Four tube clamps fix a drone's tank tray to its landing gear, and each clamp is made of two halves; this part is one half. The datum is the axis of the tube, which is 18 mm across and must not be drilled. The tray is a 5 mm plate whose face lies flat, 12.5 mm from that axis, with two 4.5 mm holes 28 mm apart, one on each side of the tube. At full thrust a clamp passes about 205 N from tray to tube. The same half has to serve next to the tray and on the far side of the tube, and the tray must come off for repair. With spray and mud all round, the yearly need is 1,200.

One shape has to serve on both sides of the tube, so the half is symmetrical: a block 40 mm long, 12 mm wide along the tube, with a flat back 12.5 mm from the axis. That flat seats the tray on one side and the nuts on the other.

It is milled from 6061-T6 and anodised. The 18 mm half bore leaves 3.5 mm of metal behind the tube. Each half stops 0.5 mm short of the tube's middle, so a pair keeps a 1 mm gap and the screws squeeze the tube before the halves can meet.

Two 4.5 mm holes match the tray. Long M4 screws go through the tray and both halves into lock nuts, so the saddle needs no threads. Between hole and bore 2.75 mm of wall remains. The back's two short edges have 1.5 mm chamfers.

The part in CadQuery (millimetres):

```python
"""Saddle. Half of a tube clamp; the tube runs along x."""

import cadquery as cq

CLEAR = {2.5: 2.7, 3: 3.4, 4: 4.5, 5: 5.5, 6: 6.6}
CLAMP_SLIT = 1
BRACE_D = 18
SADDLE_PITCH, SADDLE_L, SADDLE_T, SADDLE_H = 28, 40, 12, 12.5

saddle = (
    cq.Workplane("XY", origin=(0, 0, CLAMP_SLIT / 2))
    .box(SADDLE_T, SADDLE_L, SADDLE_H - CLAMP_SLIT / 2, centered=(True, True, False))
    .faces(">Z")
    .edges("|X")
    .chamfer(1.5)
)
tube = cq.Workplane("YZ").circle(BRACE_D / 2).extrude(SADDLE_T, both=True)
holes = (
    cq.Workplane("XY")
    .pushPoints([(0, -SADDLE_PITCH / 2), (0, SADDLE_PITCH / 2)])
    .circle(CLEAR[4] / 2)
    .extrude(SADDLE_H)
)

result = saddle.cut(tube).cut(holes)
```
